A presser bar, 18 mm square, comes down on an anvil and holds a battery's separator film. This piece goes on the bar's end and must stop the film from creeping off the anvil: it has to hang at least 10 mm below the bar's underside. The anvil ends 3 mm short of the bar's end, and the piece must not touch it. The bar's end face has two M3 threads, 5 and 13 below its top, 8 deep. If something lies in the way, the whole press force of 63 N can land on the piece's outer end. It travels 120 mm up and down by air, so it should be light. Film and fingers both touch it, and bare copper and zinc are barred. 60 a year.

The piece is an L seen from the side: a neck as high as the bar, then a skirt that drops 14 mm below it. The skirt starts 9 mm out from the bar's end, so it passes the anvil with 12 mm to spare. I mill it from 6061, 26 long, 32 high and 18 thick, like the bar.

A pocket 12 deep, open to the front, takes the two screw heads and makes the block about a third lighter. Behind it 14 mm of metal remain, so M3 x 20 screws reach 6 mm into the bar.

If the full 63 N lands on the outer end, 26 mm out, the moment is 1.6 N m. The lower screw then carries about 110 N, far below its preload. Tumbling rounds the edges for film and fingers. One side face also has three small 2.5 mm holes.

CAD program (CadQuery, mm):

```python
"""Nose block."""

import cadquery as cq

NOSE_BAR_SIDE = 18
NOSE_BLOCK, NOSE_BLOCK_SCREWS = (26, 32), (5, 13)
CLEAR = {3: 3.4, 4: 4.5, 5: 5.5, 6: 6.6}
NOSE_BLOCK_NECK = 14

long, high = NOSE_BLOCK

part = (
    cq.Workplane("XY")
    .lineTo(long, 0)
    .lineTo(long, -high)
    .lineTo(9, -high)
    .lineTo(9, -NOSE_BAR_SIDE - 4.5)
    .tangentArcPoint((9 - 4.5, -NOSE_BAR_SIDE), relative=False)
    .lineTo(0, -NOSE_BAR_SIDE)
    .close()
    .extrude(NOSE_BAR_SIDE / 2, both=True)
)

pocket = (
    cq.Workplane("YZ", origin=(NOSE_BLOCK_NECK, -high / 2, 0))
    .rect(high - 2 * 1.5, 2 * 6)
    .extrude(long - NOSE_BLOCK_NECK)
    .edges("|X")
    .fillet(3.5)
)

screws = (
    cq.Workplane("YZ")
    .pushPoints([(-y, 0) for y in NOSE_BLOCK_SCREWS])
    .circle(CLEAR[3] / 2)
    .extrude(NOSE_BLOCK_NECK)
)

result = (
    part.cut(pocket)
    .cut(screws)
    .copyWorkplane(cq.Workplane("XY", origin=(0, 0, NOSE_BAR_SIDE / 2)))
    .pushPoints([(4.5, -9), (19, -12), (19, -23)])
    .hole(2.5, 4)
)
```
